We need the base on which an upright of the cooling pack stands on the skid.

Two M12 bolts come up through the skid's top, 200 mm apart; the datum is the middle between them. The upright is a steel channel, 340 mm long in the direction of the bolts, and stands centrally between them. Its web's face lies 38 mm inboard of the bolts' line, and its flanges end 25 mm outboard of it. The skid's edge is 45 mm outboard. Nuts and washers go on from above, inside the channel.

On a lorry or ship the set sees 0.8 g sideways. Half of the 165 kg pack then pushes with 82.5 x 0.8 x 9.81 = 650 N. The cores brace the upright down to 74 mm above this part. Two go into each set, so 600 a year.

A channel's cut end offers only thin edges, which could neither be bolted down nor spread the load. A flat plate gives it a base. It is laser-cut from 6 mm S235, welded to the channel and powder-coated with it.

The plate is 350 x 84 mm. That is 5 mm longer than the channel at each end and 4 mm wider at the web, as a ledge for the weld. Outboard it stops 3 mm inside the skid's edge. The corners have a radius of 4 mm.

Two 13.5 mm holes on the plate's centre line take the M12 bolts.

Sideways, 650 N at 74 mm tries to tilt the plate with 48 N m. The weakest section runs through both holes: 350 - 27 = 323 mm wide, with a modulus of 323 x 6² / 6 = 1,938 mm3. That gives 25 MPa, even without the stiffening by the channel.

CAD program (build123d, mm):

```python
"""Radiator foot."""

from functools import cache
from build123d import *

CLEAR = {3: 3.4, 4: 4.5, 5: 5.5, 6: 6.6, 8: 9, 10: 11, 12: 13.5, 16: 17.5}
SIDE_W = 340
SIDE_FOOT_T = 6
SIDE_FOOT_X = (-100, 100)
ADD = Mode.ADD
CUT = Mode.SUBTRACT
Z = Vector(0, 0, 1)


def outline(corners):
    """A polygon; a third number rounds that corner."""
    with BuildSketch() as sketch:
        Polygon(*[c[:2] for c in corners], align=None)
        for u, v, r in (c for c in corners if len(c) > 2):
            fillet(sketch.vertices().sort_by_distance((u, v, 0))[0], r)
    return sketch.sketch


def panes(w, h, r=0, at=((0, 0),)):
    """Rectangles, with corners of radius r, about the points at."""
    with BuildSketch() as one:
        RectangleRounded(w, h, r) if r else Rectangle(w, h)
    return Sketch([Pos(*p) * one.sketch.face() for p in at])


def shaped(section):
    return outline(section) if isinstance(section, list) else section


def along_z(section, z0, z1, mode=ADD):
    """Extrudes a section drawn in (x, y)."""
    extrude(Plane.XY.offset(z0) * shaped(section), z1 - z0, dir=Z, mode=mode)


def bosses(d, places, way, length, mode=ADD):
    add([Solid.make_cylinder(d / 2, length, Plane(p, z_dir=way)) for p in places], mode=mode)


def holes(d, places, way, depth):
    bosses(d, places, way, depth, CUT)


@cache
def make_radiator_foot():
    with BuildPart() as part:
        along_z(panes(SIDE_W + 10, 84, 4), 0, SIDE_FOOT_T)
        holes(CLEAR[12], [(x, 0, 0) for x in SIDE_FOOT_X], Z, SIDE_FOOT_T)
    return part.part


result = make_radiator_foot()
```
